- Joins a propeller to the rotating cap of a small outrunner motor, on a drone with eight of them.
- Motor side: flat face 17 mm across; four M2 threads on a 12 mm circle, 6 mm deep; a 3.175 mm shaft stands 2 mm proud at the centre.
- Propeller side: M5 hub, clamped by a nut against a flat seat. Nothing may stand above the seat except the stud. Hub and nut need 19 mm of stud.
- M2 x 6 cap screws are to be used, heads 3.8 mm across and 2 mm high.
- Up to 0.24 N m and 9 N of thrust; 11,800 rpm unloaded, so it must run true. Seen from the propeller's end, four motors turn clockwise and four anticlockwise.
- Outdoor use. 16,000 a year.

At 11,800 rpm the stud, seat and centring bore have to share one axis, so the part is turned in one piece from 6061-T6 bar. It is then drilled for its screws and anodised black.

A 3.2 mm bore, 3 mm deep, centres on the shaft without reaching its end. The flange matches the motor's 17 mm face and is 5.2 mm thick. Screw seats 2.4 mm deep sink the heads 0.4 mm below the propeller's seat, and 2.8 mm of metal under them leaves 3.2 mm of screw in the cap. The seats come within 0.5 mm of the rim, whose chamfer thins that wall to 0.2 mm at the top, the thinnest here.

Friction on the seat drives the propeller: 0.24 N m / (0.2 x 5.5 mm) needs about 220 N from the nut, or about 15 MPa on the M5 thread's stress area. A 0.6 mm fillet eases the stud's root, so the hub needs a chamfer there. On the four motors that turn clockwise, the propeller's drag tends to unscrew a right-hand nut, so the nut must be self-locking.

The model, in CadQuery:

```python
"""Prop adapter."""

import cadquery as cq

SHAFT_BORE = 3.2
ADAPTER_D, ADAPTER_H, ADAPTER_PCD, ADAPTER_SCREWS, ADAPTER_ANGLE = 17.0, 5.2, 12.0, 4, 45.0
SEAT_D, SEAT_DEPTH, M2_CLEAR, PILOT_DEPTH = 4.0, 2.4, 2.2, 3.0
STUD_D = 5.0
STUD_L = 19.0
STUD_BLEND = 0.6
EDGE = 0.3  # lead-in chamfers


def section(points):
    """Half section of a turned piece, (radius, z)."""
    return cq.Workplane("XZ").polyline(points).close()


r, stud, pilot, top = ADAPTER_D / 2, STUD_D / 2, SHAFT_BORE / 2, ADAPTER_H + STUD_L
adapter = section([(0, PILOT_DEPTH), (pilot, PILOT_DEPTH), (pilot, EDGE), (pilot + EDGE, 0), (r - EDGE, 0), (r, EDGE), (r, ADAPTER_H - EDGE),
                   (r - EDGE, ADAPTER_H), (stud, ADAPTER_H), (stud, top - 2 * EDGE), (stud - 2 * EDGE, top), (0, top)]).revolve(360, (0, 0, 0), (0, 1, 0))
adapter = adapter.edges(
    cq.selectors.BoxSelector((-r / 2, -r / 2, ADAPTER_H - EDGE / 2), (r / 2, r / 2, ADAPTER_H + EDGE / 2), boundingbox=True)
).fillet(STUD_BLEND)
adapter = (
    adapter.copyWorkplane(cq.Workplane("XY", origin=(0, 0, ADAPTER_H)))
    .polarArray(ADAPTER_PCD / 2, ADAPTER_ANGLE, 360, ADAPTER_SCREWS)
    .cboreHole(M2_CLEAR, SEAT_D, SEAT_DEPTH)
)

result = adapter
```
